A sheet steel terminal box on a welding robot's foot holds live terminals and needs a removable lid.

- Box: 176 mm square outside. Two opposite walls are turned inward at the top and leave an opening 136 mm wide between them; the other two end in a plain edge at the same height. The box is screwed by its back to an upright plate, so in use the lid faces sideways and one of the turned-in walls is uppermost; "top", "above" and "below" here are meant for a box that lies on its back.
- Four M4 threads in the turned-in edges, 75 mm from the centre line between these and 60 mm from the other.
- A flat gasket on the rim, 1.5 mm thick, pressed to 1.2 mm.
- One side wall carries a round cap: 40 mm in diameter for the first 6 mm out from the wall, 52 mm beyond. The 40 mm part starts 18 mm below the rim.
- The lid needs its own M6 earth stud on the inside.
- Dripping water and spatter must not reach the gasket's edge.
- 1,500 a year.

The gasket seals, but its edge must stay out of the drips, so the lid is a tray with a skirt on all four sides. The skirt hangs 16.8 mm below the rim, just above the cap. It stands 2.5 mm off the wall, and its outer face is 4.5 mm out, inside the 6 mm where the cap is still narrow.

That makes the lid 185 mm square and 20 mm high. The four corners are relieved, so the sides fold without tearing. Sides that end with their bends, at 176 mm, would leave a gap of 3.5 mm between two sides of the skirt, right at the gasket's corner, and at the upper corners water would fall through it and run down the gasket's edge. So each side of the skirt runs on by 2.5 mm at both ends, to 181 mm, where the inner edges meet, and the corners are welded shut with filler right up to the lid's face. Only the flat part beyond the bend is longer; the bends stay 176 mm long, or neighbouring sides would overlap in the blank.

The uppermost side of the skirt needs more than that. The wall under it is level, and water that drips on this wall behind the skirt would creep through the 2.5 mm gap to the gasket's edge. A strip of closed-cell rubber foam, 181 mm long, 10 mm wide and 4 mm thick, is glued inside that side, 2 mm from its free edge and from corner to corner; the wall presses it to 2.5 mm and the gap is shut.

Four 4.5 mm holes match the rim's threads. The earth stud is pressed into a 6 mm hole 45 mm from the centre, well inside the opening. DC01 of 2 mm folds cleanly and is stiff enough to press the gasket between screws. The lid is laser-cut, folded, welded at the corners, drilled and painted, and the foam strip is glued in last.

The model, in CadQuery, is the steel lid with its welds; the foam strip is a piece of its own:

```python
"""Terminal lid, upside down: its outer face lies on z = 0, and the skirt stands up from it."""

import math
import cadquery as cq

CLEARANCE = {3: 3.4, 4: 4.5, 5: 5.5, 6: 6.6, 8: 9, 10: 11, 12: 13.5, 16: 17.5, 20: 22}


def polar(r, angle):
    return r * math.cos(math.radians(angle)), r * math.sin(math.radians(angle))


TERMINAL_T = 2
TERMINAL_HALF = 84
TERMINAL_SIDE = TERMINAL_HALF + 2 * TERMINAL_T
LID_HALF, LID_WALL = TERMINAL_SIDE + 0.5, 16
LID_SCREWS = [(i * 60, j * 75) for j in (1, -1) for i in (1, -1)]
TERMINAL_EARTH = (45, 0)  # in box and lid
TERMINAL_EARTH_D = 6


def fold(half, wall, t):
    """The side at +x: a bend of inside radius t and its leg, which runs on past the bend to the welds."""
    end = half - t / 4
    outer, inner = polar(2 * t, -45), polar(t, -45)
    bend = (
        cq.Workplane("XZ")
        .moveTo(half, 0)
        .threePointArc((half + outer[0], 2 * t + outer[1]), (half + 2 * t, 2 * t))
        .lineTo(half + t, 2 * t)
        .threePointArc((half + inner[0], 2 * t + inner[1]), (half, t))
        .close()
        .extrude(end, both=True)
    )
    leg = (
        cq.Workplane("XY", origin=(half + 1.5 * t, 0, 2 * t))
        .rect(t, 2 * (half + t))
        .extrude(wall)
    )
    return bend.union(leg)


def corner_post(skin):
    """A post in the corner between the bends' ends, bevelled toward the lid's face; it stays that far inside the lid's outer faces."""
    end, out, top = LID_HALF - TERMINAL_T / 4, LID_HALF + 2 * TERMINAL_T - skin, 2 * TERMINAL_T + LID_WALL + skin
    profile = [(end, skin), (LID_HALF, skin), (out, 2 * TERMINAL_T), (out, top), (end, top)]
    along_y = cq.Workplane("XZ").polyline(profile).close().extrude(-2 * out)
    along_x = cq.Workplane("YZ").polyline(profile).close().extrude(2 * out)
    return along_y.intersect(along_x)


# The side at -y is uppermost in use: the foam strip, 181 x 10 x 4, is glued inside it, 2 mm from the free edge


piece = cq.Workplane("XY").rect(2 * LID_HALF, 2 * LID_HALF).extrude(TERMINAL_T)

side = fold(LID_HALF, LID_WALL, TERMINAL_T)
weld = corner_post(0).cut(corner_post(TERMINAL_T))
for k in range(4):
    piece = piece.union(weld.rotate((0, 0, 0), (0, 0, 1), 90 * k))
for k in range(4):
    piece = piece.union(side.rotate((0, 0, 0), (0, 0, 1), 90 * k))

screw_holes = (
    cq.Workplane("XY", origin=(0, 0, -1))
    .pushPoints(LID_SCREWS)
    .circle(CLEARANCE[4] / 2)
    .extrude(TERMINAL_T + 2)
)
earth_hole = (
    cq.Workplane("XY", origin=(0, 0, -1))
    .center(*TERMINAL_EARTH)
    .circle(TERMINAL_EARTH_D / 2)
    .extrude(TERMINAL_T + 2)
)

result = piece.cut(screw_holes).cut(earth_hole)
```
